- Carries a servo motor's rotor and drives a hub directly, at 3,000 rpm in both directions.
- Datum: the shoulder behind the shaft end. Distances run rearward unless stated.
- Hub, in front: 14 mm bore, 30 mm long, 5 mm key, M5 draw screw.
- Lip seal for 17 mm, from 0 to 7 mm.
- Front bearing 17 × 12 mm from 11 mm, held both ways.
- Steel core and two end rings, 20 mm bore, 111.6 mm long together, from 55.7 mm; pressed on from the rear.
- Rear bearing 15 × 11 mm from 186.5 mm, pushed forward with 90 N.
- Resolver rotor 9.52 × 16 mm from 203 mm, clamped by an M8 nut and a 1.6 mm washer.
- Loads: 14 N m peak; 400 N radially, 15 mm in front of the datum; 120 N axially.
- 1,000 a year.

The core with its rings, the rear bearing and the resolver go on from the rear, so the diameters step down that way: 23 mm collar, 20.06 core seat, 15.01 journal, 9.5 resolver seat, M8 thread. The collar stops the core on one side and the front bearing on the other.

The weakest section is the 13.4 mm relief at the datum. Bending gives 25 MPa and torque 30 MPa, 57 MPa combined. C45 bar of this size yields at about 300 MPa, so it needs no hardening for strength.

The seal's track does need it. Seal lips ask for at least 45 HRC, and this bar has about 200 HB, under 20 HRC, so on soft steel the lips would wear a groove and leak. The track is therefore induction-hardened to 50-55 HRC from 1 to 8 mm behind the datum, at least 0.3 mm deep after grinding. That band takes in the lips' whole track and ends 1.9 mm before the circlip's groove.

The shaft is turned and the seal's track hardened, and then its seats are ground in one holding, since any runout eats into the motor's air gap. Reliefs at the shoulders give the wheel room to run out. The core seat's 0.06 mm of oversize carries the torque without a key.

The keyway is open at the end and 25 mm long, so it stops 5 mm before the shoulder, clear of the relief. A long chamfer at the 17 mm seat helps the seal's lip on, but it starts at 16 mm, and a seal of this size asks for about 15. So the seal is fitted over a tapered sleeve, 14 mm inside and 17 mm outside, held against the shoulder.

The part in FreeCAD (millimetres):

```python
"""Shaft. z = 0 is the datum, and z runs forward: places behind the datum are negative.

The seal's track, from z = -1 to -8, is induction-hardened to 50-55 HRC, at least 0.3 deep after grinding.
"""

import math
import FreeCAD as App
import Part
from FreeCAD import Vector

LEAD_IN = 0.5
ROOT_R = 0.4  # turned inside corners
RELIEF_L, RELIEF_DEPTH = 2, 0.3  # undercut before a shoulder, after DIN 509 E
SHIELD_L = 43.5
FRONT_BEARING = (17, 40, 12)  # 6203, sealed, in an H6 seat: bore, outside, width
FRONT_BEARING_Z = -11
FRONT_BEARING_BACK = FRONT_BEARING_Z - FRONT_BEARING[2]
HOUSING_L = 135
STATOR_STOP = 18
REAR_BEARING = (15, 35, 11)  # 6202, sealed, sliding in an H6 seat
REAR_BEARING_Z = -8  # from REAR_X, not from the datum
RESOLVER_SEAT_Z = -24.5  # from REAR_X too
HOUSING_X = -SHIELD_L
REAR_X = HOUSING_X - HOUSING_L
STACK_X = HOUSING_X - STATOR_STOP
SHEET, SHEETS = 0.5, 200  # M400-50A electrical steel, with an insulating bonding varnish on both faces
STACK_L = SHEET * SHEETS
CORE_BORE = 20
CORE_PRESS = 0.06
CORE_SHEET, PACK_SHEETS = 1.21, 21  # the rotor's flux is steady, so thick plain steel sheets serve
PACKS = 4  # rings of magnets, staggered through one slot pitch
CORE_L = CORE_SHEET * PACK_SHEETS * PACKS
CORE_X = STACK_X + (CORE_L - STACK_L) / 2
CORE_END = CORE_X - CORE_L
RING_T = 5
RESOLVER_BORE = 9.52
RESOLVER_L = 16
RESOLVER_SEAT_PLAY = 0.02
RESOLVER_X = REAR_X + RESOLVER_SEAT_Z
END_D, END_L = 14, 30
KEY_W = 5
KEY_DEPTH = 3
KEY_L = 25
CENTRE_THREAD, CENTRE_THREAD_L, CENTRE_DRILL_L = 5, 12.5, 17  # DIN 332 D
FRONT_CENTRE_D, REAR_CENTRE_D = 6.7, 3.5  # 60 degree centres
SHAFT_CLIP_GROOVE_D = 16.2
SHAFT_CLIP_GROOVE_W = 1.1
COLLAR_D, WAIST_D, SPACER_D = 23, 19.5, 13
JOURNAL_PRESS = 0.01  # k5
FRONT_JOURNAL_D, REAR_JOURNAL_D = FRONT_BEARING[0] + JOURNAL_PRESS, REAR_BEARING[0] + JOURNAL_PRESS
NUT_THREAD = 8
NUT_RELIEF_D = 6.2
NUT_RELIEF_L = 2.5
SHAFT_TAIL = -231
CORE_SEAT_START, CORE_SEAT_END = CORE_X + RING_T, CORE_END - RING_T - 1
REAR_JOURNAL_START = REAR_X + REAR_BEARING_Z
REAR_JOURNAL_END = REAR_JOURNAL_START - REAR_BEARING[2] - 1
RESOLVER_SEAT_END = RESOLVER_X - RESOLVER_L + 1


def half_section(points):
    """The (radius, z) section of a round piece; a third number rounds that square corner, but not the first."""
    first = last = Vector(points[0][0], 0, points[0][1])
    edges = []
    for i, (u, v, *radius) in enumerate(points[1:], 1):
        corner = Vector(u, 0, v)
        if radius:
            before, after = [(Vector(p[0], 0, p[1]) - corner).normalize()
                             for p in (points[i - 1], points[(i + 1) % len(points)])]
            start, end = corner + before * radius[0], corner + after * radius[0]
            middle = corner + (before + after) * (radius[0] * (1 - math.sqrt(0.5)))
            edges += [Part.makeLine(last, start), Part.Arc(start, middle, end).toShape()]
            last = end
        else:
            edges.append(Part.makeLine(last, corner))
            last = corner
    edges.append(Part.makeLine(last, first))
    return Part.Face(Part.Wire(edges))


def ring_section(inside, outside, z0, z1):
    return half_section([(inside / 2, z0), (outside / 2, z0), (outside / 2, z1), (inside / 2, z1)])


def revolve(section):
    return section.revolve(Vector(0, 0, 0), Vector(0, 0, 1), 360)


def relief(radius, shoulder, way, outward=-1):
    """Corners of the undercut at a shoulder; way points from the shoulder along the seat."""
    floor = radius + outward * RELIEF_DEPTH
    return [(radius, shoulder + way * RELIEF_L), (floor, shoulder + way * (RELIEF_L - 1.1)), (floor, shoulder, ROOT_R)]


SHAFT_FRONT = [(END_D / 2 - LEAD_IN, END_L), (END_D / 2, END_L - LEAD_IN), *relief(END_D / 2, 0, 1),
               (FRONT_JOURNAL_D / 2 - LEAD_IN, 0), (FRONT_JOURNAL_D / 2, -3 * LEAD_IN), *relief(FRONT_JOURNAL_D / 2, FRONT_BEARING_BACK, 1),
               (COLLAR_D / 2 - LEAD_IN, FRONT_BEARING_BACK), (COLLAR_D / 2, FRONT_BEARING_BACK - LEAD_IN)]
CORE_SEAT_D = CORE_BORE + CORE_PRESS
RESOLVER_SEAT_D = RESOLVER_BORE - RESOLVER_SEAT_PLAY
SHAFT_REAR = [(NUT_THREAD / 2 - 1, SHAFT_TAIL), (NUT_THREAD / 2, SHAFT_TAIL + 1), (NUT_THREAD / 2, RESOLVER_SEAT_END),
              (RESOLVER_SEAT_D / 2 - LEAD_IN, RESOLVER_SEAT_END), (RESOLVER_SEAT_D / 2, RESOLVER_SEAT_END + LEAD_IN), *relief(RESOLVER_SEAT_D / 2, RESOLVER_X, -1),
              (SPACER_D / 2, RESOLVER_X), (SPACER_D / 2, REAR_JOURNAL_END, ROOT_R),
              (REAR_JOURNAL_D / 2 - LEAD_IN, REAR_JOURNAL_END), (REAR_JOURNAL_D / 2, REAR_JOURNAL_END + LEAD_IN), *relief(REAR_JOURNAL_D / 2, REAR_JOURNAL_START, -1),
              (WAIST_D / 2, REAR_JOURNAL_START), (WAIST_D / 2, CORE_SEAT_END - 2), (CORE_SEAT_D / 2, CORE_SEAT_END),
              *relief(CORE_SEAT_D / 2, CORE_SEAT_START, -1), (COLLAR_D / 2, CORE_SEAT_START)]
TAP_DRILL = {2.5: 2.05, 3: 2.5, 4: 3.3, 5: 4.2}


def tapped_hole(size, thread_l, drill_l):
    """A blind tapped hole with its drill point, from z = 0 downward."""
    core = TAP_DRILL[size] / 2
    return revolve(half_section([(0, 0), (size / 2, 0), (size / 2, -thread_l), (core, -thread_l), (core, -drill_l),
                                 (0, -drill_l - core * math.tan(math.radians(20)))]))


def keyway():
    """The round-ended key slot, open at the shaft's front end."""
    r, y, z = KEY_W / 2, END_D / 2 - KEY_DEPTH, END_L - KEY_L
    left, right = Vector(-r, y, z + r), Vector(r, y, z + r)
    end = Part.Arc(left, Vector(0, y, z), right).toShape()
    sides = Part.makePolygon([right, Vector(r, y, END_L + 1), Vector(-r, y, END_L + 1), left])
    return Part.Face(Part.Wire([end, *sides.Edges])).extrude(Vector(0, KEY_DEPTH + 1, 0))


shaft = revolve(half_section([(0, END_L), *SHAFT_FRONT, *SHAFT_REAR[::-1], (0, SHAFT_TAIL)]))
shaft = shaft.cut(revolve(ring_section(SHAFT_CLIP_GROOVE_D, COLLAR_D, FRONT_BEARING_Z, FRONT_BEARING_Z + SHAFT_CLIP_GROOVE_W)))
shaft = shaft.cut(revolve(ring_section(NUT_RELIEF_D, COLLAR_D, RESOLVER_SEAT_END - NUT_RELIEF_L, RESOLVER_SEAT_END)))
shaft = shaft.cut(keyway())
shaft = shaft.cut(tapped_hole(CENTRE_THREAD, CENTRE_THREAD_L, CENTRE_DRILL_L).translated(Vector(0, 0, END_L)))
for d, z, way in ((FRONT_CENTRE_D, END_L, -1), (REAR_CENTRE_D, SHAFT_TAIL, 1)):
    shaft = shaft.cut(Part.makeCone(d / 2, 0, d / 2 * math.sqrt(3), Vector(0, 0, z), Vector(0, 0, way)))

result = shaft.removeSplitter()
Part.show(result)
```
